- Carries the torque of a robot's bend axis from the reducer's output to the hand. Datum: the bend axis, and the hand's mounting face at y = −94; x points to the tool.
- Reducer output: 170 mm across, face at y = −97, with eighteen M8 threads on a 152 circle, in three groups of six. A 6 mm spring pin stands 6 mm out of the face at x = 56, z = 0. With the axis at zero, a line on the reducer's case lies at x = 0, on the +z side.
- Hand: M12 threads at (x, z) = (125, ±67), (137, ±28) and (138, 0); 12 mm dowel holes at (119, ±42).
- Peak torque 3,300 N m, both ways.
- The reducer's grease must be able to leave at x = −25, z = 0.
- It forms the wrist's outer side, so nothing should stand proud to catch hoses.
- It must come off for service although the dowels are tight.
- 3,000 a year; weld spatter.

Two bolted joints with a stiff plate between them are all that the torque needs. The plate is ductile iron, sand-cast with a rounded outer edge, then milled and drilled from both sides.

It is 21 mm thick. That sinks every screw head and still leaves 9 mm of iron under each. The outline is round behind the bend axis and straight toward the tool, 184 mm wide.

A recess 3 mm deep centres the plate on the reducer's output. At the hand, friction under five M12 screws carries ordinary loads. The two dowels sit 84 mm apart, and the torque reaches them as a couple. If they took the whole peak alone, each would see 3,300 / 0.084 = 39 kN, or 347 MPa in shear, which hardened pins bear.

Two M8 threads near the front edge take jacking screws, which push the plate off its dowels. A plugged port at x = −25 drains the reducer.

CAD program (CadQuery, mm):

```python
"""Side plate."""

import math
import cadquery as cq


def polar(radius, angle):
    return radius * math.cos(math.radians(angle)), radius * math.sin(math.radians(angle))


def groups(d, count, step):
    """Three groups of holes on one circle, between a reducer's crankshafts."""
    return [polar(d / 2, 120 * g + step * (k - (count - 1) / 2)) for g in range(3) for k in range(count)]


def drill(d, depth):
    """A drill that points down, at its full diameter to this depth below the origin."""
    profile = [(0, 2), (d / 2, 2), (d / 2, -depth), (0, -depth - DRILL_POINT * d)]
    return cq.Workplane("XZ").polyline(profile).close().revolve(360, (0, 0), (0, 1))


DRAFT = 1.5
STOCK = 3
DRILL_POINT = 0.18
CLOCKING_PINS = {6: 12, 10: 24}  # ISO 8752: length
DOWEL_GRIP = 0.03  # dowel reamers are so much undersize for a press fit
CARRIER = 170
J6_SEAT, HAND_HALF, PLATE_INSIDE, PLATE_OUTSIDE = 155, 92, -94, -115
PLATE_SCREWS, PLATE_PINS = [(125, -67), (137, -28), (138, 0), (137, 28), (125, 67)], [(119, -42), (119, 42)]
ROUND, CORNER = 91, 8

# side plate casting
plate = (
    cq.Workplane("XZ", origin=(0, PLATE_INSIDE + STOCK, 0))
    .moveTo(ROUND - HAND_HALF, -HAND_HALF)
    .lineTo(J6_SEAT - CORNER, -HAND_HALF)
    .tangentArcPoint((J6_SEAT, CORNER - HAND_HALF), relative=False)
    .lineTo(J6_SEAT, HAND_HALF - CORNER)
    .tangentArcPoint((J6_SEAT - CORNER, HAND_HALF), relative=False)
    .lineTo(ROUND - HAND_HALF, HAND_HALF)
    .tangentArcPoint((-HAND_HALF, HAND_HALF - ROUND), relative=False)
    .lineTo(-HAND_HALF, ROUND - HAND_HALF)
    .tangentArcPoint((ROUND - HAND_HALF, -HAND_HALF), relative=False)
    .close()
    .extrude(PLATE_INSIDE + STOCK - PLATE_OUTSIDE, taper=DRAFT)
    .faces("<Y")
    .edges()
    .fillet(5)
)

# inner face
plate = plate.cut(cq.Workplane("XZ", origin=(32, PLATE_INSIDE, 0)).rect(280, 210).extrude(-STOCK))

# carrier pilot, with the chamfer of a fit
pilot = (
    cq.Workplane("XY")
    .polyline([
        (0, PLATE_INSIDE - 3),
        (CARRIER / 2, PLATE_INSIDE - 3),
        (CARRIER / 2, PLATE_INSIDE - 0.5),
        (CARRIER / 2 + 0.5, PLATE_INSIDE),
        (0, PLATE_INSIDE),
    ])
    .close()
    .revolve(360, (0, 0), (0, 1))
)
plate = plate.cut(pilot)

# carrier screws, bridge screws, pins, grease outlet and jacking holes
plate = (
    plate.copyWorkplane(cq.Workplane("XZ", origin=(0, PLATE_OUTSIDE, 0)))
    .pushPoints(groups(152, 6, 11.8))
    .cboreHole(9, 14, 9)
    .pushPoints(PLATE_SCREWS)
    .cboreHole(13.5, 20, 12)
    .pushPoints(PLATE_PINS)
    .cboreHole(12 - DOWEL_GRIP, 16, 2)
    .pushPoints([(-25, 0)])
    .cboreHole(12, 19, 3)
    .pushPoints([(144, -52), (144, 52)])
    .hole(8)
)

# carrier pin: for one half of the spring pin that clocks a bolted joint
carrier_pin = drill(6, CLOCKING_PINS[6] / 2 + 0.5).rotate((0, 0, 0), (1, 0, 0), -90)
plate = plate.cut(carrier_pin.translate((56, PLATE_INSIDE - 3, 0)))

# zero dot: with its axis at zero, it stands at the line on the reducer's case
plate = plate.cut(drill(3, 1).translate((0, PLATE_INSIDE - 4, HAND_HALF)))

result = plate
```
